Two 2 mm plates clamp the four arms of a quadcopter between them. Something at the centre has to line the plates up during assembly and give the arms a stop.
- The plates lie 7 mm apart. Each has a square opening at its centre, 10 mm wide with 2 mm corner radii, parallel to the other.
- The arms slide in from four sides, square to the openings' edges. Their flat ends must stop 7 mm from the centre.
- Four M3 screws on a 30.5 mm square fix the plates' final angle. They are put in before the arms and stay a turn loose until the last arm is in.
- Nothing may stand out beyond the plates' outer faces.
- It goes in by hand. 500 a year.

One block can do both jobs. Its body is a 13.9 mm square, 7 mm high, so each flat lies 6.95 mm from the centre and the arms stop against it. The same height fills the gap between the plates, and the body is wider than their openings, so the block can't drop out.

A 9.9 mm square pilot on each end enters a plate's opening with 0.1 mm of play. Square pilots also turn the plates roughly into line, where round ones would let them spin; the screws then set the exact angle. The pilots are 1.5 mm high and so end 0.5 mm inside the plates' outer faces. Chamfers of 0.3 mm lead them in.

It is milled from square 6061 bar in a vise, one pilot from each end. The corners' 2 mm radii match the openings. A 7 mm bore takes out about 1 g.

The model, in FreeCAD:

```python
"""Centre key. Its square pilots locate and clock the two clamp plates, and its body holds them apart."""

import FreeCAD as App
import Part
from FreeCAD import Vector

ARM_T = 7
ARM_ROOT = 7
KEY_W, PILOT_W, PILOT_H, PILOT_R, KEY_BORE, KEY_PLAY = 2 * ARM_ROOT, 10, 1.5, 2, 7, 0.1  # the centre key
LEAD_IN = 0.3


def rounded_block(width, height, z):
    """A square block centred on the Z axis, standing on z, with its upright edges rounded."""
    block = Part.makeBox(width, width, height, Vector(-width / 2, -width / 2, z))
    uprights = [e for e in block.Edges if abs(e.CenterOfMass.z - (z + height / 2)) < 1e-4]
    return block.makeFillet(PILOT_R, uprights)


body = rounded_block(KEY_W - KEY_PLAY, ARM_T, 0)
pilots = rounded_block(PILOT_W - KEY_PLAY, ARM_T + 2 * PILOT_H, -PILOT_H)
key = body.fuse(pilots).removeSplitter()

levels = (-PILOT_H, ARM_T + PILOT_H)
ends = [e for e in key.Edges if any(abs(e.CenterOfMass.z - z) < 1e-4 for z in levels)]
key = key.makeChamfer(LEAD_IN, ends)

bore = Part.makeCylinder(KEY_BORE / 2, ARM_T + 2 * PILOT_H + 2, Vector(0, 0, -PILOT_H - 1))
result = key.cut(bore)
Part.show(result)
```
